Left upper arm of a small fighting robot, between the servo that lifts the arm sideways and the elbow. 200 a year, indoors.

Datum: the lifting servo's axis, fore and aft; x outward, z up, arm hanging.

- Front: horn face 20 mm from the servo's middle, four M2 threads on a 16 mm circle, one straight above the axis. Rear: a 7.8 mm journal, with room for an ear from 19.6 to 21.9 mm.
- The servo stays still while the arm swings 10° in and 160° out. Its tail corners reach 40 mm from the axis.
- A lead leaves the servo's back at x = -5.3, z = -15.
- The elbow's bracket bolts up from below against z = -51.5: four M2 screws on a 12 mm square centred at x = 3.
- Another lead runs down the rear at x = 3.5 and needs tying near z = -43.
- Load: 17 N fore and aft, 193.5 mm below the axis.

The load bends the arm across its pivot. At the narrow part of the ears, 16 mm down, it makes 17 x 177 mm = 3.0 N m. A single 1.5 mm ear, 15.5 mm wide there, would see over 500 MPa. So the arm is a U held front and rear: ears 41.5 mm apart take the moment as 72 N of push and pull, on average about 4 MPa across the narrower rear ear. The web between them works far harder: 72 N, 14.75 mm from the nearer screws, makes 1.06 N m. On a section 26.5 mm wide and 1.5 mm thick that is about 107 MPa, or 156 MPa with the nuts' holes taken off. 5052-H32 yields at about 160 MPa at the least, so the web holds, but with little to spare: the sheet can't be thinner.

It is 1.5 mm 5052-H32, laser cut and folded, with the pivot holes drilled afterwards to line up.

The web's inner face is 50 mm below the axis. Clinch nuts and screw ends stand 2 mm above it, which leaves 8 mm to the servo's tail. The nuts are pressed in, so nothing has to be held inside the U.

The rear ear has a notch of 4 mm radius on its inner edge, so the servo's lead comes straight out even with the arm swung 10° in. A pair of slots in the rear ear takes the other lead's tie. The same pair is cut in the front ear, where it stays empty.

The part in CadQuery (millimetres):

```python
"""Upper arm."""

import math
import cadquery as cq

SHEET = 1.5
M2_CLEAR = 2.2
CLINCH_HOLE = 4.2
TIE_SLOT = (3.6, 1.6)
TIE_PITCH = 7
HORN_Z = 20
HORN_CIRCLE = 16
PIVOT_HOLE = 8
YOKE_IN, LOBE = 2 * HORN_Z, 11.3  # between the ears; radius of an ear round its axis
BOLT_SQUARE = 12  # the four screws between a bracket and its yoke
ARM_WEB = 51.5
ELBOW_OUT = 3
ARM_TIE = (3.5, -43)
PLUG_NOTCH = (0, -16, 4)  # in the rear ear: x, z, radius; the shoulder's lead comes straight out through it


def outline(plane, rounds):
    """A wire of tangents drawn anticlockwise from round to round: (x, y, radius), hollow if negative, a corner if 0."""
    lines = []
    for (x0, y0, r0), (x1, y1, r1) in zip(rounds, rounds[1:] + rounds[:1]):
        a = math.atan2(y1 - y0, x1 - x0) - math.acos((r0 - r1) / math.hypot(x1 - x0, y1 - y0))
        out = cq.Vector(math.cos(a), math.sin(a))
        lines.append((cq.Vector(x0, y0) + out * r0, cq.Vector(x1, y1) + out * r1))
    wire = plane.moveTo(lines[0][0].x, lines[0][0].y)
    for (_, end), (onward, _) in zip(lines, lines[1:] + lines[:1]):
        wire = wire.lineTo(end.x, end.y)
        if (onward - end).Length > 1e-6:
            wire = wire.tangentArcPoint((onward.x, onward.y), relative=False)
    return wire.close()


x0, x1, z = -10.5, 16, -ARM_WEB + 2 * SHEET  # z: where an ear's flat begins, over the web
back = [(x0, z, 0), (x1, z, 0), (x1 - 20, -41, 20), (27, -27.5, -12), (x1 - 10, -19, 10), (27.3, -3.5, -15), (0, 0, LOBE)]
ear = [*back, (-3, -5, 7.5), (-2.5, -16.3, -2.4), (x0 + 2, -21, 2)]
rear_ear = [*back, (*PLUG_NOTCH[:2], -PLUG_NOTCH[2]), (x0 + 2, -24, 2)]

# the web and its two bends
flat = YOKE_IN / 2 - SHEET
inner, outer = SHEET, 2 * SHEET
c = math.sqrt(0.5)
arm = (
    cq.Workplane("YZ", origin=(x0, 0, 0))
    .moveTo(-flat, z - outer)
    .lineTo(flat, z - outer)
    .threePointArc((flat + outer * c, z - outer * c), (flat + outer, z))
    .lineTo(flat + inner, z)
    .threePointArc((flat + inner * c, z - inner * c), (flat, z - inner))
    .lineTo(-flat, z - inner)
    .threePointArc((-flat - inner * c, z - inner * c), (-flat - inner, z))
    .lineTo(-flat - outer, z)
    .threePointArc((-flat - outer * c, z - outer * c), (-flat, z - outer))
    .close()
    .extrude(x1 - x0)
)

# the ears
arm = arm.union(outline(cq.Workplane("XZ", origin=(0, -YOKE_IN / 2, 0)), ear).extrude(SHEET))
arm = arm.union(outline(cq.Workplane("XZ", origin=(0, YOKE_IN / 2, 0)), rear_ear).extrude(-SHEET))

# an ear's holes: it takes either the servo's horn or the idler cap
arm = arm.cut(
    cq.Workplane("XZ")
    .circle(PIVOT_HOLE / 2)
    .polarArray(HORN_CIRCLE / 2, 0, 360, 4)
    .circle(M2_CLEAR / 2)
    .extrude(100, both=True)
)

# the two slots of a tie
arm = arm.cut(
    cq.Workplane("XZ")
    .pushPoints([(ARM_TIE[0] + i * TIE_PITCH / 2, ARM_TIE[1]) for i in (-1, 1)])
    .slot2D(*TIE_SLOT, 90)
    .extrude(100, both=True)
)

arm = arm.cut(
    cq.Workplane("XY", origin=(ELBOW_OUT, 0, 0))
    .rarray(BOLT_SQUARE, BOLT_SQUARE, 2, 2)
    .circle(CLINCH_HOLE / 2)
    .extrude(100, both=True)
)

result = arm
```
